Under the rear axle of a ride-on scrubber, one cross shaft is the pivot for both the brush deck and the squeegee frame.

Positions are measured from the vehicle centre line, the same on both sides:
- Deck link, 10 mm plate, 213 to 223 mm. It swings 4.5°.
- Fixed hanger plate, 10 mm, 225 to 235 mm. It supports the shaft.
- Clamping collar, 235 to 255 mm. It keeps the shaft in place.
- Squeegee link, 10 mm plate, 257 to 267 mm. It swings 12°.

The plates are bored 1 mm over the shaft and the collars 0.2 mm over; both follow the diameter chosen here.

Loads: up to 4.75 kN from each deck link if the deck catches while lifting, and about 1 kN from each squeegee link. The joints run without grease in dirty water. The shaft must slide in from one side. Yearly need: 40.

One straight shaft through all the plates keeps the left and right pivots in line, and it can be pushed in from the side. It is 30 mm bright C45 bar, sawn, faced and zinc plated against the wet.

Wear sets the diameter, not bending. A deck link presses with 4,750 / (30 × 10) = 16 MPa on its 10 mm plate; a 20 mm shaft would raise that to 24 MPa in a dry, dirty joint. Bending is small because each link sits beside its hanger: 4,750 N × 12 mm / 2,650 mm³ = 22 MPa.

The length is 574 mm, so each end stands 20 mm beyond the outer link. The shaft has no steps or grooves, since the collars can clamp anywhere on it. A 1 mm chamfer at each end helps it find the bores.

CAD program (OpenSCAD, mm):

```openscad
// Pivot shaft.

$fn = 96;

SHAFT_D = 30;
DRAG_Y = 262;
CHAMFER = 1;

length = 2 * DRAG_Y + 50;

module chamfered_rod(d, h, c) {
    r = d / 2;
    rotate_extrude()
        polygon([
            [0, -h / 2],
            [r - c, -h / 2],
            [r, -h / 2 + c],
            [r, h / 2 - c],
            [r - c, h / 2],
            [0, h / 2]
        ]);
}

rotate([90, 0, 0])
    chamfered_rod(SHAFT_D, length, CHAMFER);
```
